- Transfers the movement of a gauge's sensing tube to the tail of a toothed sector.
- It pushes; a light spring keeps it loaded the same way, rising and falling.
- Both ends turn on pins 1.85 mm in diameter, parallel, with axes 8.16 mm apart at rest. Play on each: 0.05 mm.
- At rest each pin must already touch the side of its hole that carries the push.
- Space along the pins: 0.8 mm, including 0.3 mm of end play.
- Force: 0.03 N.
- The effective length must be adjustable by a few tenths after assembly, to even out the scale.
- Runs dry indoors for 25,000 cycles.
- 100,000 a year.

A flat stamping in 0.5 mm brass C260 fills the 0.8 mm space and leaves the 0.3 mm of end play. The eyes are pierced to 1.9 mm in the same die and need no reaming: the spring keeps each pin on the same side of its hole, rising and falling, so the play stays out of the reading.

The holes are 8.21 mm apart, 0.05 mm more than the pins. Each pin then bears on its pushing side from the start, and no travel is lost taking up play.

The length is adjusted by bending. The bar between the eyes is 1.2 mm wide and bows out by 1.5 mm, so pliers can squeeze or spread it. The working load cannot: 0.03 x 1.5 / (0.5 x 1.2² / 6) is under 1 MPa. The eyes have an outer radius of 1.7 mm, which leaves 0.75 mm of wall.

The model, in CadQuery:

```python
"""Link. Its bow is squeezed or spread to set the linearity."""

from math import acos, atan2, cos, radians, sin, sqrt
import cadquery as cq

SOLDER_GAP = 0.05
TUBE_R = 22
TUBE_WALL = 0.15
TUBE_END = 7.5
PINCH_T = 2 * TUBE_WALL + SOLDER_GAP
TIP_BEND_R = 0.32
TIP_LAP = 4.7
LUG_W = 4
LUG_X = 3.7
MODULE, PINION_TEETH, SECTOR_TEETH = 0.3, 8, 96
RATIO, CENTRES = SECTOR_TEETH / PINION_TEETH, MODULE * (PINION_TEETH + SECTOR_TEETH) / 2
PIVOT_ANGLE = 135
TAIL_L = 4.3
TAIL_ANGLE = 200
LINK_T = 0.5
LINK_W = 1.2
LINK_BOW = 1.5
LINK_EYE_R = 1.7
LINK_HOLE = 1.9
LINK_PLAY = 0.05
SWEEP = 270
SCALE_START = -45
REST = -37
TRAVEL = SCALE_START + SWEEP - REST  # from the stop pin to full vacuum


def polar(r, angle):
    return cq.Vector(r * cos(radians(angle)), r * sin(radians(angle)))


PIVOT = polar(CENTRES, PIVOT_ANGLE)
SECTOR_TURN = PIVOT_ANGLE - 180 + TRAVEL / RATIO / 2
FOLD_AT = cq.Vector(-TUBE_R, TUBE_END - sqrt(TIP_BEND_R**2 - PINCH_T**2 / 4))  # the tip piece's fold, pushed home on the tube's end
LUG_HOLE = cq.Vector(LUG_X, LUG_W / 2 - TIP_LAP)
TIP_PIN = FOLD_AT + LUG_HOLE
TAIL_PIN = PIVOT + polar(TAIL_L, SECTOR_TURN + TAIL_ANGLE)
LINK = TAIL_PIN - TIP_PIN
LINK_EYES = [(-LINK_PLAY / 2, 0), (LINK.Length + LINK_PLAY / 2, 0)]  # longer by its play, so that both pins already bear on the side that they push

x0, x1 = LINK_EYES[0][0], LINK_EYES[1][0]
middle = (x0 + x1) / 2
half = (x1 - x0) / 2
bow_r = (half**2 + LINK_BOW**2) / (2 * LINK_BOW)


def corner(r):
    """Where the bow's edge of radius r meets the first eye."""
    angle = atan2(LINK_BOW - bow_r, half) + acos(
        (LINK_EYE_R**2 + bow_r**2 - r**2) / (2 * LINK_EYE_R * bow_r)
    )
    return x0 + LINK_EYE_R * cos(angle), LINK_EYE_R * sin(angle)


inner = corner(bow_r - LINK_W / 2)
outer = corner(bow_r + LINK_W / 2)

link = (
    cq.Workplane("XY")
    .moveTo(*inner)
    .threePointArc((middle, LINK_BOW - LINK_W / 2), (2 * middle - inner[0], inner[1]))
    .threePointArc((x1 + LINK_EYE_R, 0), (2 * middle - outer[0], outer[1]))
    .threePointArc((middle, LINK_BOW + LINK_W / 2), outer)
    .threePointArc((x0 - LINK_EYE_R, 0), inner)
    .close()
    .extrude(LINK_T)
    .edges("|Z")
    .fillet(LINK_T)
    .faces(">Z")
    .workplane(origin=(0, 0, 0))
    .pushPoints(LINK_EYES)
    .hole(LINK_HOLE)
)

result = link
```
